Design the rear right landing leg of a 450 g quadcopter. It joins the frame to a skid rod and is the piece that should give in a hard landing. Datum: the floor below the craft's centre, x rearward, y to the right, z up.

- Frame: a boss with an M3 thread at x = 25, y = 25, facing down at z = 42. The screw is M3 x 8 with a 5.5 mm head, and needs at least 5 mm of thread.
- At the same height the frame offers a flat toe from y = 31 to 38, with a 2.6 mm hole, 2.5 mm deep, at x = 28.6, y = 34.
- A battery holder fills the space inward of y = 17.5. Its ear, 11 mm wide and 1.5 mm thick, surrounds the boss and reaches out to y = 30.5, with its underside at z = 42. The leg holds it up against the frame.
- Skid: a 5 mm rod along x, at y = 71, z = 4.25, to be glued in at x = 36.
- Load: 25 N upward at the rod.
- The same piece, turned half round, serves front left: 600 a year.

A leg that must spring and bend in a free curve suits PA12, printed from powder: it is tough, needs no supports and is as strong round the eye as along the blade.

The blade hangs from one screw and bears on the toe out to y = 38. There the moment is largest: 25 N x 33 mm / 37 mm³ = 22 MPa, against about 48. From there it tapers from 11 x 4.5 mm to 3.6 x 3 mm at the eye, so the stress is still about 18 MPa at y = 56 and most of the blade flexes.

A 2.4 mm peg enters the toe's hole and stops the leg from turning about its single screw. The counterbore leaves 2.5 mm under the head, so 5.5 mm of the screw reaches the thread.

The eye is 8.5 mm across and 4 mm wide, and touches the floor. Its 5.3 mm bore leaves a gap for epoxy round the rod.

CAD program (FreeCAD, mm):

```python
"""Leg. The rear right leg, where it stands; turned half round it is the front left one."""

import math
import FreeCAD as App
import Part
from FreeCAD import Vector

DECK_Z = 56  # top of the frame above the floor
LEG_AT = 25  # each leg screw from the centre, along x and along y
M3_CLEAR = 3.4
ARM_W = 13.5
ARM_H = 12.5
HEAD_BORE = 6.2
TOE_FROM = 31
TOE_TO = 38
TOE_INNER = 23.5
PEG_AT = (28.6, 34)
PEG_D = 2.4
PEG_H = 2
PACK_W = 31
PACK_PLAY = 0.5
CAGE_T = 1.5
BAY_W = PACK_W + 2 * PACK_PLAY
CAGE_W = BAY_W + 2 * CAGE_T
CAGE_TOP = DECK_Z - ARM_H
LEG_W, LEG_T, LEG_BORE_H, LEG_PLAY = 11, 4.8, 2.3, 0.3
LEG_TOP = CAGE_TOP - CAGE_T
LEG_BEND = 31  # the root is straight as far as this
EYE_X, EYE_Y, EYE_D, EYE_W = 36, 71, 8.5, 4
EYE_Z = EYE_D / 2
LEG_ROWS = [  # y and z of the blade's middle, its slope and thickness, x of its inner and outer edge
    (39, 38.6, 12, 4.5, 19.5, 30.5), (47.5, 35.6, 27, 4.1, 20.1, 30.6), (56, 29.7, 42, 3.7, 22.3, 31.6),
    (63, 21.8, 54, 3.4, 25.9, 33.4), (68, 14.2, 60, 3.2, 30.2, 35.7), (71.6, 7.2, 66, 3, 34.2, 37.8)]
SKID_D = 5
EYE_BORE = SKID_D + 0.3  # the gap takes the epoxy that keeps the skid from sliding and turning
LEAD_IN = 0.3


def toe_outline(outer):
    """The leg's land under the frame's toe, outboard of the battery holder's ear. Its slanting edge follows the frame's arm, which runs out at 45 degrees."""
    flank = ARM_W / math.sqrt(2) - LEG_PLAY
    return [(TOE_INNER, TOE_FROM), (outer, TOE_FROM), (outer, TOE_TO), (TOE_TO - flank, TOE_TO), (TOE_INNER, TOE_INNER + flank)]


def leg_section(y, z, slope, thickness, inner, outer):
    dy = thickness / 2 * math.sin(math.radians(slope))
    dz = thickness / 2 * math.cos(math.radians(slope))
    corners = [Vector(inner, y + dy, z + dz), Vector(outer, y + dy, z + dz),
               Vector(outer, y - dy, z - dz), Vector(inner, y - dy, z - dz)]
    return Part.makePolygon(corners + corners[:1])


root = (LEG_BEND, LEG_TOP - LEG_T / 2, 0, LEG_T, LEG_AT - LEG_W / 2, LEG_AT + LEG_W / 2)
blade = Part.makeLoft([leg_section(*row) for row in [root, *LEG_ROWS]], True, False, False, 8)

# the root ends just short of the battery holder's wall
root_start = CAGE_W / 2 + LEG_PLAY
root_block = Part.makeBox(LEG_W, LEG_BEND - root_start, LEG_T,
                          Vector(LEG_AT - LEG_W / 2, root_start, LEG_TOP - LEG_T))

# a level land under the frame's toe
outline = [Vector(x, y, LEG_TOP) for x, y in toe_outline(LEG_AT + LEG_W / 2 - LEG_PLAY)]
land = Part.Face(Part.makePolygon(outline + outline[:1])).extrude(Vector(0, 0, -LEG_T / 2))
peg = Part.makeCylinder(PEG_D / 2, PEG_H, Vector(*PEG_AT, LEG_TOP))
peg = peg.makeChamfer(LEAD_IN, [e for e in peg.Edges if e.CenterOfMass.z > LEG_TOP + PEG_H - 0.01])

along = Vector(1, 0, 0)
eye = Vector(EYE_X, EYE_Y, EYE_Z)
ring = Part.makeCylinder(EYE_D / 2, EYE_W, eye - along * (EYE_W / 2), along)
ring = ring.makeChamfer(LEAD_IN, [e for e in ring.Edges if isinstance(e.Curve, Part.Circle)])

leg = blade.fuse([root_block, land, peg, ring]).removeSplitter()

leg = leg.cut(Part.makeCylinder(EYE_BORE / 2, 2 * EYE_W, eye - along * EYE_W, along))
for way in (along, -along):
    leg = leg.cut(Part.makeCone(EYE_BORE / 2 + LEAD_IN, EYE_BORE / 2, LEAD_IN, eye - way * (EYE_W / 2), way))

screw = Vector(LEG_AT, LEG_AT, LEG_TOP - LEG_T)
leg = leg.cut(Part.makeCylinder(M3_CLEAR / 2, LEG_T, screw))
leg = leg.cut(Part.makeCylinder(HEAD_BORE / 2, LEG_BORE_H, screw))

result = leg.removeSplitter()
Part.show(result)
```
